In a micro servo this gear passes torque to the output wheel, at the most heavily loaded mesh. Take heights in mm from its underside.
- Turns freely on a fixed steel pin of diameter 1.2, resting on a lower gear whose top has a radius of 1.5. A cover boss limits it at height 5.6.
- Input, 3.4:1: a pinion 6.5 away, 10 teeth, module 0.3, 25°, shift +0.15, tip radius 1.85, height −0.3 to 1.8.
- Output, 3:1: a wheel on that same axis, 24 teeth, module 0.4, 22.5°, shift −0.07, tip radius 5.18, height 1.9 to 5.4, lowered on from above.
- A wheel below ends at height −0.3. The cover leaves a radius of 5.3 up to height 3, and 2.2 above that.
- 60 mN m at stall, a third of it for long; 240 rpm, both ways, greased.
- 300,000 a year, for a cheap product.

The small pinion decides this part. Three to one against 24 teeth means 8 teeth on a pitch radius of 6.5 / 4 = 1.63 mm, so stall puts 60 / 1.63 = 37 N on them. Over a 3.5 mm face that is about 61 MPa at the root, just under acetal's 65. The positive profile shift and fully round roots are there to strengthen them, and 0.64 mm of material remains between root and bore.

The 34-tooth wheel carries only about 12 N, so a 1.6 mm face will do. It ends 0.3 mm below the output wheel. Overall height is 5.5 mm, which leaves 0.1 mm of end float.

Both sets of teeth come from one acetal moulding, so no joint has to carry the torque. The gate's dimple lies 2.7 mm from the axis, clear of the gear it rests on. A chamfer on the pinion's top guides the output wheel in.

The model, in FreeCAD:

```python
"""Third gear."""

import math

import FreeCAD as App
import Part
from FreeCAD import Vector

TOWER_TOP = 22.4
TOWER_WALL = 0.8
TOWER_CEILING = TOWER_TOP - TOWER_WALL
LEAD_IN, FLARE = 0.3, 0.15  # the depth of a lead-in, and its width where a wall is too thin for 45 degrees
PLAY = 0.05
BORE_PLAY = 0.04
END_FLOAT = 0.1
PIN_BOSS_H = 0.6
DECK_TOP, PAD_H = 13.2, 0.2  # the gear deck's height above the case's bottom, and the thrust pad's on the deck


class Teeth:
    def __init__(self, module, count, pressure_angle, shift, tip_r, root_r):
        self.module = module
        self.count = count
        self.pressure_angle = pressure_angle
        self.shift = shift
        self.tip_r = tip_r
        self.root_r = root_r


BACKLASH = 0.02  # with the play of the bores it lets the output rock by about 2.5 degrees
WHEEL_3 = Teeth(0.3, 34, 25, -0.47, 5.2, 4.6)
PINION_3 = Teeth(0.4, 8, 22.5, 0.33, 2.1, 1.26)
FACE_1 = 0.6
FACE_2 = 0.8
FACE_3 = 1.6
WHEEL_GAP = 0.3
GEAR_1_Z = DECK_TOP + PAD_H
GEAR_2_Z = GEAR_1_Z + FACE_1 + WHEEL_GAP
GEAR_3_Z = GEAR_2_Z + FACE_2 + WHEEL_GAP
DIMPLE_D, DIMPLE_DEPTH, GEAR_GATE_D, STUB_H = 1, 0.25, 0.5, 0.2  # each compound gear's pin gate is sunk into its underside
GATE_3_Y = 2.7
PIN_D = 1.2


def polar(radius, degrees):
    return Vector(radius * math.cos(math.radians(degrees)), radius * math.sin(math.radians(degrees)), 0)


def arc(*points):
    """The arc through three points, each a radius and an angle."""
    return Part.Arc(*(polar(*point) for point in points)).toShape()


def gear_sketch(teeth, turned=0):
    """Involute spur teeth with fully round roots; the first one points along the angle turned."""
    alpha, pitch = math.radians(teeth.pressure_angle), 360 / teeth.count
    pitch_r = teeth.module * teeth.count / 2
    base_r, root, tip = pitch_r * math.cos(alpha), teeth.root_r, teeth.tip_r
    thickness = teeth.module * (math.pi / 2 + 2 * teeth.shift * math.tan(alpha)) - BACKLASH / 2

    def roll(radius):
        return math.sqrt(max(radius**2 - base_r**2, 0))

    def half(radius):
        turn = roll(radius) / base_r
        return math.degrees(thickness / (2 * pitch_r) + math.tan(alpha) - alpha - turn + math.atan(turn))

    centre = root  # of the root's round, which touches both flanks
    for _ in range(20):
        centre = root + base_r * math.radians(pitch / 2 - half(centre))
    start = max(roll(centre) - (centre - root), 0)
    flank = [math.hypot(base_r, start + (roll(tip) - start) * k / 4) for k in range(5)]
    foot, edges = flank[0], []
    for at in (turned + k * pitch for k in range(teeth.count)):
        edges += [arc(*((r, at - half(r)) for r in radii)) for radii in (flank[:3], flank[2:])]
        edges.append(arc((tip, at - half(tip)), (tip, at), (tip, at + half(tip))))
        edges += [arc(*((r, at + half(r)) for r in radii)) for radii in (flank[:1:-1], flank[2::-1])]
        edges.append(arc((foot, at + half(foot)), (root, at + pitch / 2), (foot, at + pitch - half(foot))))
    return Part.Face(Part.Wire(edges))


def entry_sketch(pinion, top):
    """The section of the chamfer that leads a wheel into the pinion's teeth from above."""
    points = [
        Vector(pinion.tip_r - LEAD_IN, 0, top),
        Vector(pinion.tip_r + LEAD_IN, 0, top - 2 * LEAD_IN),
        Vector(pinion.tip_r + LEAD_IN, 0, top),
    ]
    return Part.Face(Part.makePolygon(points + points[:1]))


wheel = WHEEL_3
face = FACE_3
pinion = PINION_3
height = TOWER_CEILING - PIN_BOSS_H - GEAR_3_Z - END_FLOAT
shaft_d = PIN_D
gate_y = GATE_3_Y
driven_from = 0
drives_toward = 0

gear = gear_sketch(pinion, drives_toward).extrude(Vector(0, 0, height))
gear = gear.cut(entry_sketch(pinion, height).revolve(Vector(0, 0, 0), Vector(0, 0, 1), 360))
gear = gear.fuse(gear_sketch(wheel, driven_from + 180 / wheel.count).extrude(Vector(0, 0, face))).removeSplitter()

bore_r = (shaft_d + BORE_PLAY) / 2
gear = gear.cut(Part.makeCylinder(bore_r, height))
gear = gear.cut(Part.makeCone(bore_r + FLARE, bore_r, LEAD_IN))

# the gate's stub stays in this dimple
gear = gear.cut(Part.makeCone(DIMPLE_D / 2, DIMPLE_D / 2 - PLAY, DIMPLE_DEPTH, Vector(0, gate_y, 0)))
gear = gear.fuse(Part.makeCylinder(GEAR_GATE_D / 2, STUB_H, Vector(0, gate_y, DIMPLE_DEPTH - STUB_H))).removeSplitter()

result = gear
Part.show(result)
```
